A tiny servo motor passes its torque, 0.88 mN m at stall and up to 30,000 rpm both ways, to the first wheel of a gear train through this piece. The shaft is 1.0 mm thick and ends 2.5 mm above the motor's face; its last 1.2 mm has a flat that leaves 0.85 mm. Round it a boss stands 0.7 mm high. The wheel has 46 teeth of module 0.2 (20 degrees, shift -0.7, tip diameter 9.32 mm), lies 1.2 to 1.8 mm above the motor's face on an axis 5.45 mm away, and must turn 5.11 times slower. Another wheel passes overhead at 3.4 mm. It runs greased, in air from dry to damp, and 200,000 are needed a year.

A reduction of 5.11 from 46 teeth means nine teeth. So few would be undercut, so I shift the profile by +0.4, which gives a tip diameter of 2.34 mm. The root is 1.48 mm across, which leaves a rim of only 0.25 mm round the bore. The steel shaft has to back it, so the bore is a 0.02 mm press fit. Tooth force is just 0.88 / 0.89 = 1 N, and nylon 6 carries that.

I injection mould it with a closed end 0.5 mm thick. That end stops the piece at the right height when it is pressed on, and it takes the gate in its middle: the melt runs down as a ring and leaves no weld line in the thin rim. The flat inside drives over 1.1 mm. At 2.15 mm long it clears the boss by 0.15 and the wheel above by 0.4. The mould allows for shrinkage so that the piece comes out 0.7% small, for nylon's swelling in room air.

CAD program (OpenSCAD, mm):

```openscad
/*
Motor pinion. Closed at its top, where it is gated; the shaft's flat drives it.

z = 0 is its open lower end, 0.85 mm above the motor's face.
*/

$fn = 96;
eps = 0.01;

LEAD_IN = 0.2;
FIT = 0.05;  // widens the bore's mouth, a side; the round bore runs twice this past the start of the shaft's flat
DECK = 15.5;  // top, from the servo's underside
DECK_T = 1.2;  // thickness of the deck under which the motor's face lies
DECK_UNDER = DECK - DECK_T;
STAGE_1 = [0.2, 5.45, [9, 0.4, 2.34], [46, -0.7, 9.32]];  // module, centres, then teeth, shift and tip diameter of pinion and wheel
PRESSURE_ANGLE = 20;
TOOTH_THINNING = 0.05;  // in modules: taken off each tooth
ROOT_ROUND = 0.35;  // in modules: the height of the round root
TIP_CLEARANCE = 0.05;
PRESS_FIT = 0.02;
PINION_Z = 15.15;  // the motor's pinion is pressed on until its closed end meets the shaft
PINION_CAP = 0.5;
MOTOR_SHAFT_D = 1.0;
MOTOR_SHAFT_OUT = 2.5;
MOTOR_SHAFT_FLAT = 0.85;
MOTOR_FLAT_L = 1.2;
PINION_L = DECK_UNDER + MOTOR_SHAFT_OUT + PINION_CAP - PINION_Z;

FLANK_STEPS = 12;
ROOT_STEPS = 16;

function polar(radius, angle) = radius * [cos(angle), sin(angle)];
function degrees(radians) = radians * 180 / PI;
function involute(roll) = degrees(tan(roll)) - roll;

// Involute spur teeth with round roots that clear the mate's tips; one tooth is centred on the angle first_tooth.
module gear_outline(size, centres, gear, mate, first_tooth) {
    teeth = gear[0];
    shift = gear[1];
    tip_r = gear[2] / 2;
    base_r = size * teeth / 2 * cos(PRESSURE_ANGLE);
    root_r = centres - mate[2] / 2 - TIP_CLEARANCE;
    foot_r = root_r + ROOT_ROUND * size;
    start_r = max(base_r, foot_r);
    half_at_base = (90 + degrees(2 * shift * tan(PRESSURE_ANGLE) - TOOTH_THINNING)) / teeth
        + involute(PRESSURE_ANGLE);

    function half_angle(radius) = half_at_base - involute(acos(min(base_r / radius, 1)));

    radii = [for (i = [0:FLANK_STEPS]) start_r + (tip_r - start_r) * i / FLANK_STEPS];
    pitch = 360 / teeth;
    foot = half_angle(start_r);

    // The root's arc, through both feet and the lowest point of the gap
    foot_at = polar(foot_r, pitch / 2 - foot);
    rise = foot_at[0] - root_r;
    round_r = (rise * rise + foot_at[1] * foot_at[1]) / (2 * rise);
    sweep = atan2(foot_at[1], round_r - rise);

    function root_point(t) = [root_r + round_r * (1 - cos(t)), round_r * sin(t)];

    polygon([
        for (k = [0:teeth - 1])
            let (mid = first_tooth + k * pitch, gap = mid + pitch / 2)
            each concat(
                [for (r = radii) polar(r, mid - half_angle(r))],
                [polar(tip_r, mid)],
                [for (i = [FLANK_STEPS:-1:0]) polar(radii[i], mid + half_angle(radii[i]))],
                [for (i = [0:ROOT_STEPS])
                    let (p = root_point(sweep * (2 * i / ROOT_STEPS - 1)))
                    [p[0] * cos(gap) - p[1] * sin(gap), p[0] * sin(gap) + p[1] * cos(gap)]]
            )
    ]);
}

// The stage's pinion, with a tooth toward its wheel.
module pinion_outline(stage, mate_at) {
    gear_outline(stage[0], stage[1], stage[2], stage[3], mate_at);
}

// A shaft's D section, its flat toward +x.
module flatted_outline(diameter, across, under = 0) {
    difference() {
        circle(d = diameter - under);
        translate([across - (diameter + under) / 2, -diameter])
            square([diameter, 2 * diameter]);
    }
}

bore_r = (MOTOR_SHAFT_D - PRESS_FIT) / 2;
depth = PINION_L - PINION_CAP;

difference() {
    linear_extrude(PINION_L)
        pinion_outline(STAGE_1, 0);

    translate([0, 0, -eps]) {
        linear_extrude(depth + eps)
            flatted_outline(MOTOR_SHAFT_D, MOTOR_SHAFT_FLAT, PRESS_FIT);
        cylinder(r = bore_r, h = depth - MOTOR_FLAT_L + 2 * FIT + eps);
        cylinder(r1 = bore_r + FIT * (1 + eps / LEAD_IN), r2 = bore_r, h = LEAD_IN + eps);
    }
}
```
